- Job: the upper rear of a pool robot's hull. It also passes the carrying load from the top panel to the chassis.
- Datum: x from the middle plane, y rearward, z up from the floor.
- Top panel: half width 127.7, rear edge at y 85 with 16 mm corners, skin at about z 223. Two bosses for 3.5 mm screws, driven from below, seat at (±70, 75, 210).
- Chassis: two posts with 4.2 mm screws from below seat at (±70, 124, 150). The hull's rim is at z 82, where its rear is at y 171. The shell's lower edge stands on it, and three tabs inside the rim, at x 0 and ±90, keep the edge from slipping in.
- Cheeks: one at each side, with its inner edge at x ±128.2.
- The outer surface runs on smoothly between panel and hull.
- Load: the handle is pulled with 150 N at y 69. With the panel's front held at y -28, the two bosses pull up with 141 N together.
- Sun and chlorinated water; the hull is flooded.
- 30,000 a year.

The pull comes in at y 75 and is held at y 124, so the shell needs a stiff path over 49 mm. It also tips the shell over the posts: 141 N on 49 mm press the lower edge on the hull's rim, 46 mm behind them, with up to 150 N. The two post screws then hold up to 291 N together, about 146 N each. Over 12 mm of thread that is about 1 MPa of shear, which ASA bears easily. The skin alone, 2.5 mm of ASA, would bend.

Two ears, 20 mm wide and 4 mm thick, reach forward under the panel's bosses. Each carries about 70 N on 10.5 mm of lever. As a plain strip it would bear 14 MPa at its root, so two gussets under each ear take it lower. The ears spring from a rib along the front edge, which reaches down to z 192. From there a brace at each side runs under the skin to the screw boss on the rear post. It is 1.4 mm thick at the level of the boss's seat, and its draft thickens it upward: under the skin it has about 1.9 mm at the boss and 2.7 mm at the rib. A rib should have no more than about 60% of the skin's thickness, here 1.5 mm, so as drawn the braces leave sink marks on the outside, which should run on smoothly. Each must become two, side by side on the boss, 1 mm thick along the lower edge and about 1.5 mm under the skin. At the boss, where the pull bends them most, the two are together thicker than the one.

The shell is moulded with the pull upward. The ears stick out under the opening for the panel, so the parting steps round them and round the rib's ends. Those edges lean by 3.5°, which lets steel shut on steel without slides. A 0.5 mm seam to the panel takes up tolerance.

The part in build123d (millimetres):

```python
"""Back shell."""

from functools import cache
from math import acos, atan2, cos, degrees, hypot, radians, sin, tan
from build123d import *

def polar(centre, radius, angle):
    return centre[0] + radius * cos(radians(angle)), centre[1] + radius * sin(radians(angle))


def lean(height, draft=1.0):
    return abs(height) * tan(radians(draft))


def span(middle, size):
    return middle - size / 2, middle + size / 2


def both(*points):
    """Each point, and its mirror image across the middle plane."""
    return [(s * x, *rest) for x, *rest in points for s in (1, -1)]


WALL = 2.5
SEAM = 0.5
SEAT_DRAFT = 0.55  # on fits and pilot holes
SHUT_DRAFT = 3.5  # on the edges along which a mould's parting steps, where steel shuts on steel
BOSS_COVE = 1
RIB_COVE = 0.7
PILOT = {2.9: 2.3, 3.5: 2.8, 4.2: 3.4}  # for ISO 7049 tapping screws
CLEAR = {2.9: 3.3, 3.5: 4.0, 4.2: 4.8}
HULL_Y = 99
HULL_Z = 82
HULL_R = 72
CROWN = [(90, 151), (166, 108.5), (446, 90)]  # tangent arcs from the nose up: radius, angle of the normal at its end
BROW_R = 30
PANEL_X = 127.7
SEAM_Y = -40
PANEL_END_Y = 85
PANEL_CORNER = 16
BAND = [(-164, 79, -0.5), (-152, 75, 2), (-128, 69, 4), (-90, 63, 4.5), (-40, 58, 4.5), (0, 54, 4.5), (38, 50, 4.5), (54, 48, 2.6), (68, 47, -0.8)]  # y, half width, depth
CHEEK_END_X = 158
TOWERS = {"front": (112, -28, 188), "rear": (70, 124, 150)}  # x, y, top
SPINE_X = TOWERS["rear"][0]  # x of the panel's two screw bosses, in line with the rear posts
BACK_SEAT_Z, BACK_EAR_T, BACK_EAR_W, BACK_GUSSET_Z, BACK_RIB_L, BACK_SCREWS = 210, 4, 20, 192, 206, both((SPINE_X, 75))
SUB = Mode.SUBTRACT


def turned(*points):
    """A body of revolution about z through (radius, z)."""
    return Solid.revolve(Face(Wire.make_polygon([(r, 0, z) for r, z in points])), 360, Axis.Z)


def post(d, z0, z1, at=(0, 0), draft=0.75):
    """A boss or a cored hole: d across at z0, with draft toward z1."""
    return Pos(*at) * turned((0, z0), (d / 2, z0), (d / 2 - lean(z1 - z0, draft), z1), (0, z1))


def block(xs, ys, z0, z1, draft=0.75, corner=0):
    """A pad, rib or pocket with this plan at z0, and draft toward z1."""
    (x0, x1), (y0, y1) = sorted(xs), sorted(ys)
    plans = []
    for z, inset in ((z0, 0), (z1, lean(z1 - z0, draft))):
        plan = Face.make_rect(x1 - x0 - 2 * inset, y1 - y0 - 2 * inset, Plane(((x0 + x1) / 2, (y0 + y1) / 2, z)))
        plans.append(plan.fillet_2d(max(corner - inset, 0.5), plan.vertices()) if corner else plan)
    return Solid.make_loft([plan.outer_wire() for plan in plans], True) if draft else Solid.extrude(plans[0], (0, 0, z1 - z0))


def across(points, x0, x1):
    """A section through (y, z), drawn along x."""
    return Solid.extrude(Face(Wire.make_polygon([(x0, y, z) for y, z in points])), (x1 - x0, 0, 0))


def flared(middle, width, z0, z1):
    """All that lies between two flanks, so far apart at z0, which spread toward z1 as a step in a mould's parting must."""
    ends = [(x, -250, z0) for x in span(middle, width)] + [(x, -250, z1) for x in span(middle, width + 2 * lean(z1 - z0, SHUT_DRAFT))[::-1]]
    return Solid.extrude(Face(Wire.make_polygon(ends)), (0, 500, 0))


def corners(shape, way):
    """The sharp edges of a shape: its inside corners (-1) or its outside ones (1)."""
    seen, found = {}, []
    for face in shape.faces():
        for edge in face.edges():
            normal = face.normal_at(edge @ 0.5)
            if edge in seen and way * normal.cross(seen[edge]).dot(edge % 0.5) > 0.4:
                found.append(edge)
            seen[edge] = normal
    return ShapeList(found)


def roots(part):
    """The inside corners in which the features last added meet the part."""
    features = [(feature, feature.bounding_box()) for feature in part.solids(Select.LAST)]
    within = lambda point, box: all(low - 0.1 < at < high + 0.1 for low, at, high in zip(box.min, point, box.max))
    return corners(part.part, -1).filter_by(lambda edge: any(within(edge @ 0.5, box) and feature.is_inside(edge @ 0.5, 0.01) for feature, box in features))


def arc(x, centre, radius, a0, a1):
    return Edge.make_three_point_arc(*[(x, *polar(centre, radius, a)) for a in (a0, (a0 + a1) / 2, a1)])


def belt(x, arcs, grow=0):
    """A closed outline at x: arcs (centre, radius, from, to), joined by straight lines."""
    edges = [arc(x, centre, radius + grow, a0, a1) for centre, radius, a0, a1 in arcs]
    gaps = [(a @ 1, b @ 0) for a, b in zip(edges, edges[1:] + edges[:1])]
    return Wire(edges + [Edge.make_line(p, q) for p, q in gaps if (p - q).length > 1e-4])


def crown_arcs():
    """The body's side view: up the nose, over the brow, down the back to the hull."""
    arcs, point, angle = [], (-HULL_Y - HULL_R, HULL_Z), 180
    for radius, end in CROWN:
        centre = polar(point, -radius, angle)
        arcs.append((centre, radius, angle, end))
        point, angle = polar(centre, radius, end), end
    brow = polar(point, -BROW_R, angle)
    dy, dz = HULL_Y - brow[0], HULL_Z - brow[1]
    back = degrees(atan2(dz, dy) + acos((BROW_R - HULL_R) / hypot(dy, dz)))
    return [*arcs, (brow, BROW_R, angle, back), ((HULL_Y, HULL_Z), HULL_R, back, 0)]


def prism(arcs, x0, x1, grow=0):
    return Solid.extrude(Face(belt(x0, arcs, grow)), (x1 - x0, 0, 0))


def band(depth):
    """What the sunk band takes from the crown, that far under the skin."""
    sections = []
    for y, half, sunk in BAND:
        centre, radius, *_ = next(a for a in crown_arcs() if y < polar(a[0], a[1], a[3])[0])
        angle = degrees(acos((y - centre[0]) / radius))
        low, high = (polar(centre, radius - depth - sunk + rise, angle) for rise in (0, 9))
        sections.append(Wire.make_polygon([(-half, *low), (half, *low), (half + 22, *high), (-half - 22, *high)]))
    return Solid.make_loft(sections)


@cache
def under(depth):
    """All that lies this deep or deeper under the skin of lid, top panel and back."""
    return prism(crown_arcs(), -CHEEK_END_X, CHEEK_END_X, -depth).cut(band(depth))


@cache
def skin():
    return under(0).cut(under(WALL))


def hanging(*features):
    """Bosses and ribs, cut off where they enter the skin."""
    return [s for feature in features for s in (feature & under(WALL / 2)).solids()]


def boss_under(screw, seat, at):
    """A screw boss that hangs from the skin down to its seat."""
    return post(2.1 * screw, seat, 235, at, -0.6)


def pilot_under(screw, seat, at):
    return (post(PILOT[screw] + 0.15, seat, 235, at, SEAT_DRAFT) & under(WALL - 0.2)).solid()


def panel_plan(grow):
    return block(span(0, 2 * (PANEL_X + grow)), (SEAM_Y - 20, PANEL_END_Y + grow), 228, 190, 0.55 * bool(grow), PANEL_CORNER + grow)


x, y, tower = TOWERS["rear"]
edge, ear_z, ear_y = PANEL_END_Y + SEAM, BACK_SEAT_Z - BACK_EAR_T, BACK_SCREWS[0][1] - 6
with BuildPart() as part:
    add(skin())
    add(block(span(0, 2 * PANEL_X), (PANEL_END_Y - 7, 200), HULL_Z, 240, 0), mode=Mode.INTERSECT)
    add(hanging(block(span(0, 2 * PANEL_X), (edge - 2, edge + 2.2), BACK_GUSSET_Z, 230, -0.6) & flared(0, BACK_RIB_L, BACK_GUSSET_Z, 230), *[boss_under(4.2, tower, at) for at in both((x, y))]))
    fillet(roots(part), BOSS_COVE)
    # Gussets and braces lead the carrying hand's pull from the ears to the towers
    brace = across([(edge, BACK_GUSSET_Z + 1), (y - 4, tower + 1), (y + 24, tower + 1), (y + 24, 230), (edge, 230)], -PANEL_X, PANEL_X)
    add(hanging(*[block(span(s * x, 1.4), (edge + 1, y + 24), tower, 230, -0.55) & brace for s in (1, -1)]))
    fillet(roots(part), RIB_COVE)
    add(panel_plan(SEAM), mode=SUB)
    gusset = across([(ear_y + 1, ear_z + 1), (ear_y + 1, ear_z), (edge + 1, BACK_GUSSET_Z + 1), (edge + 1, ear_z + 1)], -PANEL_X, PANEL_X)
    for ear, _ in BACK_SCREWS:
        pad = block(span(ear, 2 * BACK_EAR_W), (edge - 0.6, edge + 1), ear_z, BACK_GUSSET_Z, 0.6) & flared(ear, BACK_EAR_W, ear_z, BACK_GUSSET_Z)
        add([block(span(ear, BACK_EAR_W), (ear_y, edge + 1), ear_z, BACK_SEAT_Z), pad])
        add([block(span(ear + s * 6.5, 2.2), (ear_y, edge + 2), ear_z + 1, BACK_GUSSET_Z, 0.6) & gusset for s in (1, -1)])
    add([post(CLEAR[3.5], BACK_SEAT_Z + 1, ear_z - 1, at, 0) for at in BACK_SCREWS] + [pilot_under(4.2, tower, at) for at in both((x, y))], mode=SUB)

result = part.part
```
